Design the rib that keeps a rover's arch frame from closing under its belts. Two work side by side, alike, so two a year.

Datum is the deck's underside at mid-length. The deck ends at y = ±152.4, where inclined plates leave it at 47° to its plane. Countersunk 4-40 screws come through the deck every 38.1 mm from y = -114.3 to 114.3, and through each inclined plate 17 and 95 mm from the knee.

At the peak one rib carries 50 N m at mid-deck, 80 N m at the -y knee and 40 N m at the +y knee. The pull presses the inclined plates onto the rib. On the -y plate an axle comes as near as 216 mm from the knee.

The free edge also carries wiring: P-clips on 4-40 screws at y = -75 and -25, and cable ties near y = -119, -14 and 38.

A flat strip bends too easily, so the rib stands on edge: 6.35 mm 6061-T6, laser-cut in one piece round both knees. Its edges are drilled and tapped 4-40 in a jig, with 7.5 mm of thread. The plate leaves 1.75 mm beside each thread.

It is 30 mm deep over the +y half and rises at 6° to about 47 mm at the -y knee, where the moment is largest. At mid-deck, less a tapped hole, the section modulus is about 720 mm³, so 50 N m gives some 70 MPa.

The -y leg runs 205 mm down its plate and stops 11 mm short of the axle. The +y leg sees half as much and ends at 105 mm, just past its second screw. Both taper to 10 mm at the tip. The bends in the free edge are rounded at 20 mm.

Slots 6.5 mm square, 7 mm below the free edge, take the cable ties.

The part in build123d (millimetres):

```python
"""Spine. One rib, drawn upside down: z = 0 is the deck's underside (its inner face), and +z points down from it in use."""

import math
from build123d import *

UP = (Align.CENTER, Align.CENTER, Align.MIN)
ENDS = (1, -1)  # A, B
SMALL_D = 2.845
SMALL_TAP_DRILL = 2.25
PLATE = 6.35
DECK_L = 304.8
SLOPE = 47
SPINE_PITCH = 38.1
SPINE_HOLES = 7
SPINE_H, SPINE_LEVEL, SPINE_RISE, SPINE_KNEE_Y = 30, (130, 15), 6, -150  # level from y = 130 to 15, then rising to the -y knee
SPINE_LEG, SPINE_TIP, SPINE_BELLY, SPINE_BLEND = {1: 105, -1: 205}, 10, (110, 32), 20
SPINE_LEG_SCREWS = (17, 95)  # along each slope
SPINE_TAP_DEEP = 7.5
SPINE_DRILL_DEEP = 9.5
PLUG = (8, 16, 32)
CLIP_Y, PLUG_Y = (-75, -25), (-30, 22)  # right motor, left motor
TIE_SLOT = 6.5
TIE_DROP = 7
SUPPLY_TIE_Y = -135


def on_knee(end):
    """The slope's inner face, seen from the deck's: y up the slope, z into the frame."""
    return Rot(0, 0, 90 - 90 * end) * Pos(0, DECK_L / 2, 0) * Rot(SLOPE, 0, 0)


def on_rib_edge(y):
    """The free edge of a rib over the deck; z points out of it."""
    rise = SPINE_RISE * (y < SPINE_LEVEL[1])
    return Pos(0, y, SPINE_H + (SPINE_LEVEL[1] - y) * math.tan(math.radians(rise))) * Rot(-rise, 0, 0)


SPINE_STATIONS = [(k - (SPINE_HOLES - 1) / 2) * SPINE_PITCH for k in range(SPINE_HOLES)]
SPINE_TAPS = [*(Pos(0, y) for y in SPINE_STATIONS), *(on_knee(e) * Pos(0, at) for e in ENDS for at in SPINE_LEG_SCREWS), *(on_rib_edge(y) * Rot(180, 0, 0) for y in CLIP_Y)]

def side(place):
    return place.position.Y, place.position.Z

leg = lambda end, along, off=0: side(on_knee(end) * Pos(0, along, off))
blends = [*(side(on_rib_edge(y)) for y in (*SPINE_LEVEL, SPINE_KNEE_Y)), leg(-1, *SPINE_BELLY)]
with BuildPart() as spine:
    with BuildSketch(Plane.YZ) as blank:
        Polygon(leg(1, 0), leg(1, SPINE_LEG[1]), leg(1, SPINE_LEG[1], SPINE_TIP), *blends, leg(-1, SPINE_LEG[-1], SPINE_TIP), leg(-1, SPINE_LEG[-1]), leg(-1, 0), align=None)
        fillet([v for v in blank.vertices() if any(math.dist((v.X, v.Y), p) < 0.01 for p in blends)], SPINE_BLEND)
        for y in (*PLUG_Y, SUPPLY_TIE_Y):  # slots for the ties of the plugs and the supply leads
            with Locations(Location(side(on_rib_edge(y) * Pos(0, PLUG[2] / 2, -TIE_DROP - TIE_SLOT / 2)), on_rib_edge(y).orientation.X)):
                RectangleRounded(TIE_SLOT, TIE_SLOT, 1, mode=Mode.SUBTRACT)
    extrude(amount=PLATE / 2, both=True)
    with Locations(*SPINE_TAPS):  # tapped 4-40 in the edge
        Cylinder(SMALL_D / 2, SPINE_TAP_DEEP, align=UP, mode=Mode.SUBTRACT)
        Cylinder(SMALL_TAP_DRILL / 2, SPINE_DRILL_DEEP, align=UP, mode=Mode.SUBTRACT)

result = spine.part
```
